This arm lets a depth camera on a robot's mast be tilted by hand and stay where it is put, under 1 kg at the camera. From the tilt axis, the camera's underside is 40 mm up and its centre 36 mm forward, away from the mast; the camera is 90 mm wide, 25 mm deep and 25 mm high, and a 28 mm wide tab on its back reaches down to the arm on a plane 27 mm forward of the axis, with an M5 bolt 27 mm above the axis. The mast's lug has a radius of 15 mm and meets the arm through a 28 mm rubber washer, squeezed to 1 mm on the camera's centre plane by an M5 screw; 10 arms a year work in damp air.

Friction alone holds the tilt. One kilogram at the camera's middle, 64 mm from the axis, makes 0.63 Nm. With rubber at a friction of 0.6 and a mean radius of 8.3 mm, the joint needs about 130 N of clamping, which an M5 screw gives easily. The arm's lug has a radius of 18 mm, so it backs the whole washer, and is 12 mm thick.

The lug carries a block 18 mm deep, 40 mm wide and 70 mm high. The camera stands on its top, and the tab lies on its back face, where the bolt passes through. That face is 27 mm from the axis, so it swings clear of the 15 mm lug on the mast.

Lug and block stand at right angles and would take several set-ups to mill. Sintered in nylon they come out as one piece, rustproof and without a tool.

CAD program (CadQuery, mm):

```python
"""Lower arm. The camera stands on the plate's end, and a bolt holds its tab against the plate's back."""

import cadquery as cq

CLEAR = {3: 3.4, 4: 4.5, 5: 5.5, 6: 6.6, 8: 9, 10: 11}  # clearance holes
ARM_R = 18
ARM_T = 12
FRICTION_T = 1
ARM_PLATE_W = 40
LOWER_PLATE = ((-45, -27), (-30, 40))
DEPTH_BOLT_Z = 27


def arm_body(x, z):
    """A lug on the tilt axis (y), and the plate that it carries."""
    plate = (
        cq.Workplane("XY", origin=(sum(x) / 2, 0, z[0]))
        .box(x[1] - x[0], ARM_PLATE_W, z[1] - z[0], centered=(True, True, False))
        .edges("|Z")
        .fillet(3)
    )
    lug_plane = cq.Workplane("XZ", origin=(0, -FRICTION_T / 2, 0))
    web = (
        lug_plane.center((x[1] - 1) / 2, 0)
        .rect(1 - x[1], 2 * ARM_R)
        .extrude(ARM_T)
    )
    lug = lug_plane.circle(ARM_R).extrude(ARM_T)
    pivot = cq.Workplane("XZ").circle(CLEAR[5] / 2).extrude(ARM_T + FRICTION_T)
    return plate.union(web).union(lug).cut(pivot)


face, back = LOWER_PLATE[0]
depth_bolt = (
    cq.Workplane("YZ", origin=(face, 0, DEPTH_BOLT_Z))
    .circle(CLEAR[5] / 2)
    .extrude(back - face)
)

result = arm_body(*LOWER_PLATE).cut(depth_bolt)
```
